Three pressings at the heart of a caster's swivel must be drawn together for good by one fastener through their 10.2 mm holes. From the floor of the top pressing's dish, a flat 33 mm across, the stack is 6 mm deep, and a trolley deck lies 3 mm above that floor and may not be touched. At the bottom the fastener ends inside a hollow boss, 17.5 mm wide with a flat seat 15.5 mm across. In a kerb knock, balls pull the bottom pressing down with 830 N, 13.1 mm off the axis. It is never undone, and 200,000 are fitted a year.

A joint that is never undone, with no height to spare, calls for a solid rivet. The shank is 10 mm. If the boss tips about the edge of its seat, the shank sees 830 × (13.1 + 7.7)/7.7 = 2.2 kN, or 29 MPa on 78.5 mm², so strength is ample.

The upper head is 22 mm across, to spread the pull over the thin dish, and 2.8 mm high, which leaves 0.2 mm under the deck. Its rim is rounded at 1 mm.

The lower end is spread to 15 mm across and 3 mm high, which fits the boss's seat. Before riveting it is a plain tail about 6.3 mm long, holding about the same volume, with a 0.8 mm chamfer that guides it through the holes.

C10C wire is cold-headed in two blows, zinc plated and left soft, so that the tail spreads without cracking.

CAD program (CadQuery, mm):

```python
"""Kingpin. Origin: the face of the head that bears in the plate's dish"""

from math import pi
import cadquery as cq

PLATE_T = 2
CAP_T = 2
CUP_T = 2
PIN_D = 10
ROOT_R = 0.2
PIN_POINT = 0.8
HEAD_D, HEAD_H, HEAD_R, RIVET_D, RIVET_H, RIVET_R = 22, 2.8, 1, 15, 3, 2
GRIP_L = PLATE_T + CAP_T + CUP_T
riveted = True

rivet_head = (
    cq.Workplane("XY", origin=(0, 0, -GRIP_L))
    .circle(RIVET_D / 2)
    .extrude(-RIVET_H)
    .faces("<Z")
    .edges()
    .fillet(RIVET_R)
)

pin = cq.Workplane("XY").circle(HEAD_D / 2).extrude(HEAD_H).faces(">Z").edges().fillet(HEAD_R)
pin = pin.union(cq.Workplane("XY").circle(PIN_D / 2).extrude(-GRIP_L))
pin = (
    pin.faces("-Z")
    .faces(">Z")
    .edges(cq.selectors.RadiusNthSelector(0))
    .fillet(ROOT_R)
)

if riveted:
    pin = pin.union(rivet_head)
else:  # the pointed tail from which that head is spread
    tail = (
        cq.Workplane("XY", origin=(0, 0, -GRIP_L))
        .circle(PIN_D / 2)
        .extrude(-rivet_head.val().Volume() / (pi / 4 * PIN_D**2))
        .faces("<Z")
        .edges()
        .chamfer(PIN_POINT)
    )
    pin = pin.union(tail)

result = pin
```
